Design the inner shell of a soldering tunnel's upper half, open below; 400 a year. Datum: the tunnel's middle, z = 0 at the lower edge.

It holds three air boxes, 328.4 wide, with tops at z = 98 and 23 free above them. Four cool hangers end at (±433, ±80), z = 123.2, and take M5 shoulder screws, shoulder 7 x 3, with washers 13 x 1. Fan shafts of 8 come down at x = 0 and ±295. Flues of 48 bore stand at ±147.5 and draw too hard.

Through the rear wall, from each shaft: M14 heater glands at ±100, z = 37; a 5 mm probe at +80, z = 9, its flange held by a 3.5 tapping screw 10 to each side; an M4 cut-out at -70, z = 75. An M4 earth post sits at x = 0, z = 45. Insulation is screwed to both sides at x = 0 and ±400, z = 85. A seal's tail lies under each long edge, 183 to 193 from the middle.

Fixed mouth frames, 327.8 wide, reach into its ends from x = ±454.3. Beyond its ends, other fixed parts start at x = ±470.5. Inside: 300 °C and flux; 16 kg hang in all.

Flux and 300 °C call for bare 304. At 0.8 thick it folds easily, and the folds make it stiff. One blank, laser-cut with every hole, becomes a trough 330 wide, 122 high and 933 long, with 28 mm flanges turned outward for the seal. Eight 2.1 holes on each flange take its rivets.

Heat governs the fixings. At the hangers the shell moves 433 x 17e-6 x 280 = 2.1 mm, so their holes are slots, 10.9 x 8.4, with the cold screw near the outer end. The 3 mm shoulder leaves 1.2 of play over sheet and washer. Each end slides 2.2 over its mouth frame, with 0.3 clear on each side, to 468.7. Hot, the slots leave 3.2 - 2.1 = 1.1 of drift either way, so an end can reach 469.8, still 0.7 short of the fixed parts beyond. This sets the shell's length: at 936 it would clear those parts only while it hangs centred, and a drifted end would reach 471.3, 0.8 past where they start.

The shaft holes are 15, because the outer ones shift 1.4 past an 8 mm shaft. Under the flues the roof has holes of only 25, which throttle the draught. The gland holes are 14.5. The insulation's and the probes' screws cut their own thread in 2.6 pilots.

The model, in build123d:

```python
"""Upper liner."""

import math
from build123d import *

THIN = 0.8  # the sheet
PLATE = 5
CLEAR = {3: 3.4, 3.5: 4, 4: 4.5, 5: 5.5, 6: 6.6, 8: 8.4, 10: 11, 12: 13, 14: 14.5}  # clearance hole for each thread
PILOT = 2.6  # for tapping screws 3.5
ZONE = 295
ZONE_XS = (-ZONE, 0, ZONE)
FLUE_XS = (-ZONE / 2, ZONE / 2)
FLUE_THROAT = 25
LINER_L, LINER_W, LINER_FLANGE = 933, 330, 28  # hot and adrift in its slots, an end reaches 469.8; fixed parts start at 470.5
LINER_Y = LINER_W / 2
UPPER_H = 122
POST_Y = 80
HANGERS = [(x, y) for x in (-433, 433) for y in (-POST_Y, POST_Y)]
GROWTH, GROWTH_SLOT = 2.5, 8.4  # at the hangers the liner moves 2.1 from 20 to 300 C
AIR_PITCH = 20
SLEEVE_BORE = 15
GLAND_D = 14
UPPER_PITCH, UPPER_HEATER_Z = 40, 37
LAG_SCREW_Z = 85
SIDE_LAG_SCREWS = [(x, LAG_SCREW_Z) for x in (-400, 0, 400)]
SEAL_TAIL = 10
SEAL_RIVETS = [(132 * (k - 3.5), -SEAL_TAIL / 2) for k in range(8)]  # from the edge of the liner's flange
RIVET_HOLE = 2.1
UPPER_PORTS = {"heater": [(x + side * 2.5 * UPPER_PITCH, UPPER_HEATER_Z) for x in ZONE_XS for side in (-1, 1)],
               "cut-out": [(x - 70, 75) for x in ZONE_XS], "earth": [(0, 45)]}
PORT_HOLES = {"heater": CLEAR[GLAND_D], "probe": CLEAR[8], "cut-out": CLEAR[4], "earth": CLEAR[4]}
AIR_PROBE_Z = 9
AIR_PROBE_EARS = [(-10, 0), (10, 0)]
AIR_PROBES = [(x + 4 * AIR_PITCH, AIR_PROBE_Z) for x in ZONE_XS]  # below the air boxes, in a row of jets from their perforated plates, which screen the probes from the heaters
AIR_PROBE_SCREWS = [(x + dx, z) for x, z in AIR_PROBES for dx, _ in AIR_PROBE_EARS]


def at_y(y):
    return Plane.XZ.offset(-y)


def at_z(z):
    return Plane.XY.offset(z)


def shifted(points, dx, dy=0):
    return [(x + dx, y + dy) for x, y in points]


def inset(points, t):
    """The line that runs t to the left of the given one."""
    line = [Vector(p) for p in points]
    lefts = [(b - a).normalized().rotate(Axis.Z, 90) for a, b in zip(line, line[1:])]
    return [p + (m + n) * (t / (1 + m.dot(n))) for p, m, n in zip(line, [lefts[0], *lefts], [*lefts, lefts[-1]])]


def fold(plane, points, t, length):
    """Folded sheet, centred on the plane. The points run along one face with the metal to their left; bends have an inside radius of t."""
    line, other = [Vector(p) for p in points], inset(points, t)
    with BuildSketch() as profile:
        Polygon(*line, *reversed(other), align=None)
        for k in range(1, len(line) - 1):
            turns_left = (line[k] - line[k - 1]).cross(line[k + 1] - line[k]).Z > 0
            outside, inside = (line[k], other[k]) if turns_left else (other[k], line[k])
            fillet(profile.vertices().sort_by_distance(inside)[0], t)
            fillet(profile.vertices().sort_by_distance(outside)[0], 2 * t)
    extrude(plane.offset(-length / 2) * profile.sketch, length, dir=plane.z_dir)


def boss(d, z0, z1, points=((0, 0),), plane=Plane.XY, mode=Mode.ADD):
    """Circles on the plane, extruded from z0 to z1."""
    with BuildSketch(plane.offset(z0)) as outline:
        with Locations(*points):
            Circle(d / 2)
    extrude(outline.sketch, z1 - z0, dir=plane.z_dir, mode=mode)


def pierce(plane, points, d, depth=PLATE):
    boss(d, -depth, depth, points, plane, Mode.SUBTRACT)


def slots(plane, points, length, width, rotation=0):
    with BuildSketch(plane) as outline:
        with Locations(*points):
            SlotOverall(length, width, rotation=rotation)
    extrude(outline.sketch, PLATE, both=True, mode=Mode.SUBTRACT)


def growth_slots(plane, screws, dx=0):
    """Cold, each screw stands at the outer end of its slot."""
    slots(plane, [(x - math.copysign(GROWTH / 2, x) + dx, y) for x, y in screws], GROWTH_SLOT + GROWTH, GROWTH_SLOT)


def ports(plane, groups, sizes, dx=0, dz=0, depth=PLATE):
    for kind, points in groups.items():
        pierce(plane, shifted(points, dx, dz), sizes[kind], depth)


edge, roof = LINER_Y + LINER_FLANGE, at_z(UPPER_H)
with BuildPart() as liner:
    fold(Plane.YZ, [(edge, THIN), (LINER_Y, THIN), (LINER_Y, UPPER_H), (-LINER_Y, UPPER_H), (-LINER_Y, THIN), (-edge, THIN)], THIN, LINER_L)
    pierce(roof, [(x, 0) for x in ZONE_XS], SLEEVE_BORE)
    pierce(roof, [(x, 0) for x in FLUE_XS], FLUE_THROAT)  # throttles the draught
    growth_slots(roof, HANGERS)
    ports(at_y(LINER_Y), UPPER_PORTS, PORT_HOLES)
    pierce(at_y(LINER_Y), AIR_PROBES, CLEAR[5])
    pierce(at_y(LINER_Y), AIR_PROBE_SCREWS, PILOT)
    pierce(Plane.XZ, SIDE_LAG_SCREWS, PILOT, LINER_W)
    pierce(Plane.XY, [(x, side * (edge + y)) for x, y in SEAL_RIVETS for side in (-1, 1)], RIVET_HOLE)

result = liner.part
```
